- 10,000 a year, two per transmitter. It tilts about x and carries a stick that swings 27° each way about y. Datum: where the axes cross, z toward the pilot.
- Housing: 4.2 mm bearings at x ±12.8 to ±15.8; between them a round room 22.6 across.
- Potentiometer at x 16.1 to 18.6: 3 mm D bore, flat 1 mm from the axis toward +z.
- Centring lever, on the right-hand stick only, at x −19, 4 wide: flat top at z −1.2, hinged at y 9.5, pushed up by 2.3 N at y −8.8. It must hold the centre with 15 N mm.
- Stick: 3 mm, on a 5 mm neck up to z 7.5; its pivot is 3.6 across and ends at y ±5. Its own potentiometer, 9 mm square and on the same axis, sits in the back plate at y 5.2 to 7.7, inside the barrel.
- Back plate at z 0: screw holes at (8.7, −6.2) and (−8.7, 6.2), with locating seats 3.14 mm wide. The first is round; the second is a slot 0.5 mm longer, which points at the first and takes up shrinkage.
- Thumb: 30 N, 31.5 mm from the pivot.

Acetal runs dry in plastic bearings, so trunnions, cam and barrel are one moulding. It is parted through the trunnions, and its hollow side faces the back plate.

The barrel has a radius of 11 mm and a 1.5 mm wall. The ends of its slot stop the stick at 27°, touching it 13.1 mm from the pivot. The thumb's 30 N becomes 30 × 31.5/13.1 = 72 N there, to be proved by test. Two inner ribs form the front halves of the stick's bearings.

One trunnion ends in a 3.06 mm D shaft, 0.03 mm tight on each side in the potentiometer. The other ends in two round lobes, at y −6.5 and 2.8. At rest the lever lies on both. Their distances suit the lever's hinge, so either direction gives about the same torque: 2.3 × 18.3/16 × 6.5 = 17 N mm.

Two 3.1 mm spigots locate the back plate.

CAD program (CadQuery, mm):

```python
"""Cradle. The barrel that the stick swings in. One trunnion drives a potentiometer, the other ends in the centring cam."""

import math
import cadquery as cq

THROW = 27
BARREL_R, BARREL_HALF, BARREL_WALL = 11, 12.5, 1.5
BARREL_RINGS = (9.2, 11)
BOX_X = 15.8
CRADLE_PILOT = 3.1
PILOT_L = 0.8
TRUNNION_D, PIVOT_D, RUNNING = 4, 3.6, 0.2
POT_T = 2.5
POT_SHAFT_D = 3
POT_FLAT = 1
POT_PRESS = 0.03
CRADLE_POT_X, STICK_POT_Y, CRADLE_RIB = 16.1, 5.2, 2.8
LOBE_R, LOBE_NEAR, LOBE_FAR, CAM_W, CAM_RELIEF = 1.2, 2.8, -6.5, 3.6, 0.2
LEVER_W = 4
PITCH_LEVER_X = -19
CRADLE_SCREWS = [(8.7, -6.2), (-8.7, 6.2)]
STICK_D = 3


def sin(a):
    return math.sin(math.radians(a))


def cos(a):
    return math.cos(math.radians(a))


def both(points):
    """The points, and their twins on the other side."""
    return [(s * p[0], *p[1:]) for s in (1, -1) for p in points]


def post(at, d, z0, z1, draft):
    """Round posts or holes of diameter d at z0, which narrow toward z1."""
    end = d - 2 * abs(z1 - z0) * math.tan(math.radians(draft))
    low, high = (d, end) if z1 > z0 else (end, d)
    cone = cq.Solid.makeCone(low / 2, high / 2, abs(z1 - z0))
    return (
        cq.Workplane(origin=(0, 0, min(z0, z1)))
        .pushPoints(at)
        .eachpoint(lambda loc: cone.moved(loc), useLocalCoordinates=True)
    )


def block(x0, x1, y0, y1, z0, z1, draft=0.0):
    """A block or pocket with that outline at z0, which narrows upward to z1."""
    return (
        cq.Workplane(origin=((x0 + x1) / 2, (y0 + y1) / 2, z0))
        .rect(abs(x1 - x0), abs(y1 - y0))
        .extrude(z1 - z0, taper=draft)
    )


def rib(y0, y1, draft):
    """A rib across the barrel with that outline at the top, which narrows downward."""
    less = BARREL_R * math.tan(math.radians(draft))
    w, h = 2 * BARREL_HALF, abs(y1 - y0)
    return (
        cq.Workplane(origin=(0, (y0 + y1) / 2, BARREL_R))
        .rect(w, h)
        .workplane(offset=-BARREL_R)
        .rect(w - 2 * less, h - 2 * less)
        .loft(ruled=True, combine=True)
    )


def stop_edge(height):
    """Where an edge at that height meets the stick at full throw."""
    return (STICK_D / 2 + height * sin(THROW)) / cos(THROW)


def d_outline(plane, grow):
    """The outline of a potentiometer's D shaft, larger by grow on each side."""
    r, flat = POT_SHAFT_D / 2 + grow, POT_FLAT + grow
    half = math.sqrt(r**2 - flat**2)
    return plane.moveTo(flat, -half).threePointArc((-r, 0), (flat, half)).close()


def d_shaft(x, length, more, lead):
    """A potentiometer's D shaft; larger by more on each side, and with a lead-in."""

    def section(along):
        return cq.Workplane(cq.Plane(origin=(x + along, 0, 0), xDir=(0, 0, 1), normal=(1, 0, 0)))

    shaft = d_outline(section(0), more).extrude(length - lead)
    tip = d_outline(section(length - lead), more).workplane(offset=lead)
    return shaft.union(d_outline(tip, more - lead / 2).loft(ruled=True))


def centring_cam():
    """Two round lobes on a web. At rest the lever lies on both; either way one of them presses it down."""
    plane = cq.Workplane("YZ", origin=(PITCH_LEVER_X, 0, 0))
    lobes = plane.pushPoints([(LOBE_FAR, 0), (LOBE_NEAR, 0)]).circle(LOBE_R).extrude(CAM_W / 2, both=True)
    web = (
        cq.Workplane("YZ", origin=(PITCH_LEVER_X, 0, 0))
        .center((LOBE_FAR + LOBE_NEAR) / 2, 0)
        .rect(LOBE_NEAR - LOBE_FAR, 2 * (LOBE_R - CAM_RELIEF))
        .extrude(CAM_W / 2, both=True)
    )
    return lobes.union(web)


def cam_relief():
    """Takes the underside off the pivot where it crosses the lever."""
    half = LEVER_W / 2 + 0.3
    return block(PITCH_LEVER_X - half, PITCH_LEVER_X + half, -3, 3, -3, CAM_RELIEF - LOBE_R)


room = (
    cq.Workplane("YZ")
    .circle(BARREL_R - BARREL_WALL)
    .extrude(BARREL_HALF, both=True)
    .intersect(block(BARREL_WALL - BARREL_HALF, BARREL_HALF - BARREL_WALL, -BARREL_R, BARREL_R, 0, BARREL_R, 0.6))
)
for s in (-1, 1):
    room = room.cut(rib(s * (CRADLE_RIB - 0.11), s * (STICK_POT_Y - 0.2), 0.6))
room = room.cut(post(CRADLE_SCREWS, 3.8, 0, BARREL_R, -0.6))

rings = (
    cq.Workplane("XY")
    .pushPoints(both([(x, BARREL_R + 0.1) for x in BARREL_RINGS]))
    .polygon(4, 0.6 * math.sqrt(2))
    .revolve(360, (0, 0, 0), (1, 0, 0))
)
barrel = (
    cq.Workplane("YZ")
    .circle(BARREL_R)
    .extrude(BARREL_HALF + 1, both=True)
    .cut(rings)
    .intersect(block(-BARREL_HALF - 0.1, BARREL_HALF + 0.1, -BARREL_R - 1, BARREL_R + 1, 0, BARREL_R + 1, 0.6))
)

pot_trunnion = (
    cq.Workplane("YZ", origin=(BARREL_HALF - 0.2, 0, 0))
    .circle(TRUNNION_D / 2)
    .extrude(CRADLE_POT_X - BARREL_HALF)
)
cam_trunnion = (
    cq.Workplane("YZ", origin=(PITCH_LEVER_X, 0, 0))
    .circle(TRUNNION_D / 2)
    .extrude(-BARREL_HALF - PITCH_LEVER_X)
)

# Spigots below the parting, with a lead-in.
spigots = (
    cq.Workplane("XY", origin=(0, 0, 0.25 - PILOT_L))
    .pushPoints(CRADLE_SCREWS)
    .circle(CRADLE_PILOT / 2)
    .extrude(PILOT_L - 0.25)
)
lead_ins = post(CRADLE_SCREWS, CRADLE_PILOT, 0.25 - PILOT_L, -PILOT_L, 30)

stick_slot = block(
    -stop_edge(BARREL_R) - 0.1, stop_edge(BARREL_R) + 0.1, 0.12 - CRADLE_RIB, CRADLE_RIB - 0.12, 1.5, BARREL_R, 0.6
)
pivot = cq.Workplane("XZ").circle((PIVOT_D + RUNNING) / 2).extrude(STICK_POT_Y, both=True)

cradle = (
    barrel.union(pot_trunnion)
    .union(cam_trunnion)
    .union(d_shaft(BOX_X, CRADLE_POT_X + POT_T - BOX_X, POT_PRESS, 0.4))
    .cut(cam_relief())
    .union(centring_cam())
    .cut(room)
    .union(spigots)
    .union(lead_ins)
    .cut(post(CRADLE_SCREWS, 1.4, -PILOT_L, 5.5, 0.5))
    .cut(stick_slot)
    .cut(pivot)
)

result = cradle
```
